To change the felt pen in a drawing robot, a child pulls off this cap and clicks it on again, many times over. With heights from the paper, it sits on a barrel's flat top at 59.3 mm, 18.5 mm across, and over a sleeve that narrows from 14.15 mm there to 13.9 mm at its top, 73 mm; the sleeve has two sprung beads, 14.9 mm across at 63 mm, and barbs of 15 mm up to 60.6 mm. The pen is 10 mm thick, ends at 86.3 mm, needs its top guided and must be stopped after rising 3 mm, while a light coil spring, 3.4 mm outside and 3 mm inside, must be 12 mm long above it and stay in the cap; the yearly need is 100,000.

The cap needs a groove for the beads, and the cheapest mould pulls that groove off its core by force. The groove is 14.92 mm across behind a land of 14.24 mm, so the mouth stretches by 0.68/14.24 = 4.8 %. Polypropylene takes that, and also the repeated clicking. ABS would be overstrained.

The outside tapers from 18.3 mm to 14.6 mm at 100 mm, to match the barrel's top. The roof is 1.7 mm thick, which puts the ceiling at 98.3 mm and gives the spring its 12 mm.

Six ribs, 0.9 mm thick at their foot and, with their draft, 1.35 mm at the ceiling, guide the pen's top with 0.15 mm of play. They start at 77 mm with a lead-in, so the cap finds the pen by itself.

A 2.6 mm peg runs through the spring and ends at 89.3 mm, where it stops the pen. Four small ribs at its root measure 3.35 mm across. The spring's last coils are pushed over them and stay there.

The model, in build123d:

```python
"""Holder cap. It clicks onto the sleeve by a groove that strips from the core. Its ribs guide the pen's top, and its peg holds the spring and ends the float."""

import math
from build123d import *

DRAFT = 0.6  # degrees, on bosses, ribs and bores
ARM_Z = 52.8
FORE_T = 5.8
LAP = 0.7
RUN_PLAY = 0.15
SLEEVE_SEAT = 14.15
SLEEVE_TOP = 73
TONGUE_GAP = 60.6
BARB_D = 15
BEAD_D = 14.9
BEAD_Z = 63
CAP_D, CAP_TOP, CAP_WALL = (18.3, 14.6), 100, 1.7
CAP_RIBS, CAP_RIB_T, CAP_RIB_FOOT, CAP_PEG = 6, 0.9, 77, 2.6
PEG_GRIP = 0.35  # four ribs at the peg's root spread the spring's end coils by so much, and keep the spring in the cap when the pen is changed
PEN_D, PEN_L, PEN_PLAY = 10, 86.3, 0.15
PEN_FLOAT = (-0.5, 3)  # the paper holds the pen half a millimetre off its seat, and may push it in 3 more
PEN_SPRING = dict(wire=0.2, outer=3.4, active_coils=24, free_length=16, fitted_length=round(CAP_TOP - CAP_WALL - PEN_L, 1))  # with the pen's weight, 0.14 N on the paper
BARREL_TOP = ARM_Z + LAP + FORE_T


def lean(length, draft=DRAFT):
    return abs(length) * math.tan(math.radians(draft))


def pin(d, tip, root, draft=DRAFT):
    """A round boss or core pin, d across at its tip and wider toward its root."""
    tip, way = Vector(tip), Vector(root) - Vector(tip)
    if not draft:
        return Solid.make_cylinder(d / 2, way.length, Plane(tip, z_dir=way))
    return Solid.make_cone(d / 2, d / 2 + lean(way.length, draft), way.length, Plane(tip, z_dir=way))


def post(d, at, tip, root, draft=DRAFT):
    """The same along z."""
    x, y = tuple(at)[:2]
    return pin(d, (x, y, tip), (x, y, root), draft)


def slab(length, width, tip, root, angle=0, draft=DRAFT):
    """A rib or core blade along z, length x width at its tip."""
    x, y, z = tip
    high = z - root
    foot = Face.make_rect(length + 2 * lean(high, draft), width + 2 * lean(high, draft))
    foot = foot if high > 0 else -foot
    return Location((x, y, root), (0, 0, angle)) * Solid.extrude_taper(foot, (0, 0, high), draft)


def turned(points, axis=Axis.Z):
    """The solid of revolution of a closed outline in the XZ plane."""
    return Solid.revolve(Face(Wire.make_polygon([(a, 0, b) for a, b in points])), 360, axis)


def seat_d(z):
    """The holder sleeve above its shoulder, on which the barrel and then the cap sit."""
    return SLEEVE_SEAT + 2 * math.tan(math.radians(DRAFT)) * (BARREL_TOP - z)


ceiling, land, guide = CAP_TOP - CAP_WALL, seat_d(TONGUE_GAP + 1.4) + RUN_PLAY, PEN_D + PEN_PLAY
bore = [(CAP_D[1] - 2 * CAP_WALL, ceiling), *[(seat_d(z) + RUN_PLAY, z) for z in (SLEEVE_TOP + 0.5, BEAD_Z + 1.5)],
        (BEAD_D + 0.02, BEAD_Z + 0.4), (BEAD_D + 0.02, BEAD_Z - 0.2), (land, BEAD_Z - 0.55), (land + 0.02, TONGUE_GAP + 1), (BARB_D + 0.3, TONGUE_GAP + 0.1), (BARB_D + 0.4, BARREL_TOP)]
hold = PEN_SPRING["outer"] - 2 * PEN_SPRING["wire"] + PEG_GRIP
with BuildPart() as ribs:
    add([slab(CAP_D[1] - 0.7, CAP_RIB_T, (0, 0, CAP_RIB_FOOT), ceiling + 0.2, 360 * k / CAP_RIBS) for k in range(CAP_RIBS // 2)])
    add([post(guide - 2 * lean(CAP_TOP - PEN_L), (0, 0), CAP_TOP, CAP_RIB_FOOT), post(PEN_D, (0, 0), CAP_RIB_FOOT + 4, CAP_RIB_FOOT - 0.1, 22)], mode=Mode.SUBTRACT)
    add(post(CAP_PEG, (0, 0), PEN_L + PEN_FLOAT[1], ceiling))
    root = turned([(d / 2, ceiling - z) for d, z in [(0, 2.3), (CAP_PEG, 2.3), (hold, 1.5), (hold, -0.2), (0, -0.2)]])
    add([root & slab(2 * hold, CAP_RIB_T, (0, 0, ceiling - 3), CAP_TOP, angle) for angle in (0, 90)])
with BuildPart() as cap:
    with BuildSketch(Plane.XZ) as section:
        Polygon(*[(d / 2, z) for d, z in [(CAP_D[0], BARREL_TOP), (CAP_D[1], CAP_TOP), (0, CAP_TOP), (0, ceiling), *bore]], align=None)
        fillet(section.vertices().group_by(Axis.Y)[-1].sort_by(Axis.X)[-1], 0.9)
    revolve(axis=Axis.Z)
    add(ribs.part)

result = cap.part
```
